One free-turning wheel carries the nose of a robotic mower over the lawn. Measured from the wheel's centre and middle plane:

- The rolling radius is 65 mm, because the cutting height depends on it.
- It turns on the outer ring of a sealed thin bearing, 100 mm outside and 10 mm wide, centred on the middle plane. The bearing must go in from one side and stay in under side loads.
- Fixed shields stand at 20.3 mm on either side, out to a radius of 53 mm. Beyond them the fork's legs stand at 23 mm.
- Load is about 50 N on the level and 85 N down a 15 degree slope. The fork swivels, so the wheel also scrubs sideways on the turf.
- It should not mark or cut into soft lawn.
- Wet grass, soil and sun; 10,000 a year.

Only 15 mm lie between the bearing and the tread, so the wheel is two thin rings joined by a web. I mould it in polypropylene, which doesn't rust and bends enough for a snap fit. It must be a black, UV-stabilised grade, because plain polypropylene turns brittle in the sun.

The tread is 40 mm wide, to spread 85 N on soft turf, and leaves 3 mm to each leg of the fork. It is slightly crowned and its edges are rounded, so it doesn't dig in when the fork swivels. Tread ring, web and the hub ring round the bearing are mostly 3 to 4 mm thick, and the hub ring's two ends 2.3 to 2.7 mm, which cools evenly enough. The web stands in the middle plane, where the mould parts.

The bearing presses into a seat that measures 99.92 mm at the shoulder and, for draft, 100.12 mm at the bead, so it is tight only over the 4 mm next to the shoulder. On one side it rests on a shoulder 2.5 mm high. On the other a bead, about half a millimetre high, snaps over it. The bead is low enough to strip off the mould's core, so no separate ring is needed. With a square face toward the bearing it would catch on the core and tear, so that face slopes at 45 degrees, from 4.7 mm off the middle plane at the seat to 5.2 mm at the bead's crest. It clears the bearing's corner, rounded with 0.6 mm, by 0.1 mm, and still catches it. The steel between the two rings must draw back first, so that the hub ring can spread.

CAD program (CadQuery, mm):

```python
"""Caster wheel. Its bearing is pressed in against a shoulder, and a bead snaps over it."""

import math
import cadquery as cq

CASTER_R, CASTER_HALF, CASTER_BEARING = 65, 20, (80, 100, 10)  # 61816


def rounded(a, b, c, radius):
    """Start, middle and end of the arc that rounds corner b between a and c."""
    at = cq.Vector(*b)
    back, on = (cq.Vector(*a) - at).normalized(), (cq.Vector(*c) - at).normalized()
    angle = back.getAngle(on) / 2
    first = at + back * (radius / math.tan(angle))
    middle = at + (back + on).normalized() * (radius / math.sin(angle) - radius)
    last = at + on * (radius / math.tan(angle))
    return [(p.x, p.y) for p in (first, middle, last)]


def mirrored(points):
    """The same (radius, z) points below the middle plane, in reverse order."""
    return [(x, -z) for x, z in points[::-1]]


r, half, hub, eye, ends = CASTER_R, CASTER_HALF, CASTER_HALF - 0.5, CASTER_BEARING[1] / 2 - 0.04, CASTER_BEARING[2] / 2
# The bead's face toward the bearing slopes at 45 degrees, so that it strips off the core
bore_side = [(eye + 0.5, -ends - 2.5), (eye - 2.5, -ends - 2.5), (eye - 2.5, -ends), (eye, -ends), (eye + 0.1, ends - 0.3), (eye - 0.4, ends + 0.2), (eye - 0.4, ends + 0.7), (eye + 0.5, ends + 3)]
upper = [(eye + 0.7, hub), (eye + 3, hub), (eye + 3.3, 1.5), (r - 4, 1.5), (r - 3.7, half)]
rim, crown = (r - 1.6, half), (r - 0.15, 11)
rim_arc = rounded(upper[-1], rim, crown, 1)
crown_arc = rounded(rim, crown, (r, 0), 50)
lower_crown_arc, lower_rim_arc = mirrored(crown_arc), mirrored(rim_arc)

wheel = (
    cq.Workplane("XZ")
    .polyline(bore_side + upper + rim_arc[:1])
    .threePointArc(*rim_arc[1:])
    .lineTo(*crown_arc[0])
    .threePointArc(*crown_arc[1:])
    .lineTo(r, 0)
    .lineTo(*lower_crown_arc[0])
    .threePointArc(*lower_crown_arc[1:])
    .lineTo(*lower_rim_arc[0])
    .threePointArc(*lower_rim_arc[1:])
    .polyline(mirrored(upper), includeCurrent=True)
    .close()
    .revolve(360, (0, 0), (0, 1))
)

result = wheel
```
